The thin half-round trough of a drum tilter needs stiffening part-way up, where a drum lies in it when tipped. Take the trough's axis as datum, with the open side to the front.

- The trough is 5 mm steel with a 310 mm outside radius. Near the axis its sides run on as short flats, and its edge flanges reach 335 mm from the middle.
- Two webs run along its back. Each is 10 mm thick, centred 45 mm from the middle, and ends 355 mm behind the axis.
- A lifting ram moves behind the webs and comes as near as 375 mm behind the axis.
- A drum can bear on two lines, 45 degrees up each side, with 1.9 kN on each.
- The part goes on from behind, after the webs. Make 200 a year.

Each 1.9 kN line load tries to open the trough about the nearer web. The moment there is about 390 N·m. A 6 mm plate standing 60 mm deep at that point has a section modulus of 3,600 mm³ and works at 108 MPa, without any help from the shell. S235 is enough.

The rib is a flat C, laser-cut to fit round the outside of the trough and its flats. It is deepest toward the rear corners and tapers to about 15 mm at the sides, where little moment is left. Its sides stop 325 mm from the middle, inside the flanges.

Two slots 10.4 mm wide, open toward the trough, let it slide on over the webs from behind. Welded in, the webs carry the bending across the slots. Its back edge lies 366 mm behind the axis. That leaves an 11 mm strip running unbroken behind the webs, and 9 mm to the ram.

CAD program (CadQuery, mm):

```python
"""Rib. The trough's axis runs along z at x = SHELL_X, y = 0; its open side faces +x."""

import cadquery as cq

SIDES = (-1, 1)  # near, far
PLATE, HEAVY = 6, 10  # the two usual plate thicknesses
SHELL_R = 305
SHELL_T = 5
SHELL_X = 507
SHELL_ARC = 164
SHELL_FLAT = 34
WEB_Y = 40
WEB_BACK = 152
RIB_OUTLINE = [(141, 170), (370, 325), (485, 325)]
SHELL_OUT = SHELL_R + SHELL_T


def round_shell(half_outline):
    """A plate made from half its outline, mirrored and cut to fit round the shell."""
    flat = (
        cq.Workplane("XY", origin=(SHELL_X, 0, 0))
        .transformed(rotate=(0, 0, 90 - SHELL_ARC / 2))
        .rect(SHELL_FLAT, SHELL_OUT, centered=False)
        .extrude(PLATE)
    )
    shell = cq.Workplane("XY").center(SHELL_X, 0).circle(SHELL_OUT).extrude(PLATE)
    return (
        cq.Workplane("XY")
        .polyline([(half_outline[0][0], 0), (half_outline[-1][0], 0), *reversed(half_outline)])
        .close()
        .extrude(PLATE)
        .cut(flat)
        .mirror("XZ", union=True)
        .cut(shell)
    )


web_slots = (
    cq.Workplane("XY")
    .pushPoints([(WEB_BACK + SHELL_R / 2, s * (WEB_Y + HEAVY / 2)) for s in SIDES])
    .rect(SHELL_R, HEAVY + 0.4)
    .extrude(PLATE)
)
rib = round_shell(RIB_OUTLINE).cut(web_slots)

result = rib
```
